Air for a window cleaning robot's suction fan comes up through a grille in the floor, and this housing must lead it into the impeller and keep it from flowing back. With heights in mm above the glass, the floor's top is at 7 and carries a sponge ring, radius 40.4 to 46.6, to be squeezed to 2.4; the impeller, 82 across, turns at 17,000 rpm between 12.2 and 24.7, with a downward-facing eye of 32 bore; the motor's carrier rests on the housing at 27, with feet that need a bore of 86; four floor posts end at 25, on the diagonals at radius 50.5, for 2.9 mm screws. The air is damp, the suction 2.8 kPa, and the volume 100,000 a year.

Leakage back from the impeller's rim to its eye costs suction, so the shape starts at the eye. A bell mouth with a 27.4 mm throat rises from the floor of the cup and reaches 2 mm into the eye, with 0.7 to 0.8 mm of radial gap.

Such a gap needs a plastic that stays true in damp air. PBT-GF30 takes up little water, where nylon would swell.

The cup is 90 mm across with 2 mm walls, which leaves almost 2 mm round the impeller. Its underside lies at 9.4 mm, where the sponge is squeezed to 2.4. Four lugs, 2 mm thick, fill the space between posts and carrier, so the same screws clamp both.

It is moulded with a straight pull: the tool parts at the lugs, and its halves meet in the throat.

The part in build123d (millimetres):

```python
"""Fan cup. The impeller's housing; its bell mouth reaches into the impeller's eye."""

from math import cos, radians, sin
from build123d import *

WALL = 2.0
CLEAR_D = 3.3
FLOOR_Z = 5
FLOOR_TOP = FLOOR_Z + WALL
FAN_R = 45
FAN_JOINT_Z = 27
FAN_LUG_R = 50.5
SEAL_T, SEAL_SQUEEZE = 3.5, 1.1  # closed-cell sponge: about 40 N
CUP_Z = FLOOR_TOP + SEAL_T - SEAL_SQUEEZE
FAN_POSTS = [(FAN_LUG_R * cos(radians(a)), FAN_LUG_R * sin(radians(a))) for a in (45, 135, 225, 315)]
EYE_R = 16


def turned(profile, mode=Mode.ADD):
    """A profile of (radius, z) revolved about z."""
    with BuildSketch(Plane.XZ) as section:
        with BuildLine():
            Polyline(*profile, close=True)
        make_face()
    return revolve(section.sketch, Axis.Z, mode=mode)


def fan_lugs(z0, z1):
    with BuildSketch(Plane.XY.offset(z0)) as lugs:
        with PolarLocations(FAN_LUG_R - 1.4, 4, 45):
            RectangleRounded(10.4, 8, 2)
        with Locations(*FAN_POSTS):
            Circle(CLEAR_D / 2, mode=Mode.SUBTRACT)
    return extrude(lugs.sketch, amount=z1 - z0, dir=(0, 0, 1))


floor, lip = CUP_Z + WALL, EYE_R - 0.7
with BuildPart() as cup:
    turned([(lip + 0.4, CUP_Z), (FAN_R - 0.8, CUP_Z), (FAN_R - 0.3, CUP_Z + 0.5), (FAN_R, FAN_JOINT_Z), (FAN_R - WALL, FAN_JOINT_Z), (FAN_R - WALL - 0.3, floor + 1),
            (FAN_R - WALL - 1.3, floor), (lip, floor), (lip - 0.1, floor + 2.8), (lip - 1.5, floor + 2.8), (lip - 1.6, floor), (lip - 1, CUP_Z + 0.7)])
    fan_lugs(FAN_JOINT_Z - WALL, FAN_JOINT_Z)

result = cup.part
```
